- Seals the screwed joints between tank, manifold, filter and pumps on a spraying drone's suction side.
- Joint: an M32 x 1.5 neck passes through the seal. Behind its thread lies a plain groove, 29.7 mm in diameter and 4 mm wide, where the seal sits.
- Faces: the ports are 38 or 39 mm across, with a 32 mm threaded hole; one seal lies instead on the tank's floor, round a 32.5 mm hole. The opposite flanges are at least 44 mm across. When tightened, the faces stand 1.7 mm apart.
- At some joints a loose nut presses on the seal, so liquid could also creep along the thread.
- Pressure: 0.05 bar; air must not be drawn in.
- Pesticides; opened by hand for cleaning.
- Five per drone, 100,000 a year.

Two flat faces and hardly any pressure ask for a flat washer. An O-ring would need a machined groove in every port. A steel-rule die cuts the washer from 2 mm FKM sheet. EPDM would meet only part of the need: it withstands water-based pesticides, but swells in oils and in the hydrocarbon solvents of emulsifiable concentrates, which a crop sprayer carries too. FKM withstands all of these.

Closing the joint to 1.7 mm squeezes the ring by 15%, enough to follow moulded faces while a hand can still tighten the joint.

The bore is 29.2 mm, half a millimetre under the neck's groove. The ring has to stretch by a tenth to pass the thread; then it grips the plain groove and shuts the path along the thread under a loose nut. It also stays on the neck when the joint is opened.

At 42 mm outside it covers the port's whole face with at least 1.5 mm to spare all round, and stays inside every flange.

The model, in FreeCAD:

```python
"""Port seal."""

import FreeCAD as App
import Part
from FreeCAD import Vector

PORT_SEAL_T = 2  # FKM sheet: EPDM would swell in oils and solvents


def ring(bore, d, long):
    return Part.makeCylinder(d / 2, long).cut(Part.makeCylinder(bore / 2, long))


RELIEF_D = 29.7
PORT_SEAL = (RELIEF_D - 0.5, 42, PORT_SEAL_T)

result = ring(*PORT_SEAL)
Part.show(result)
```
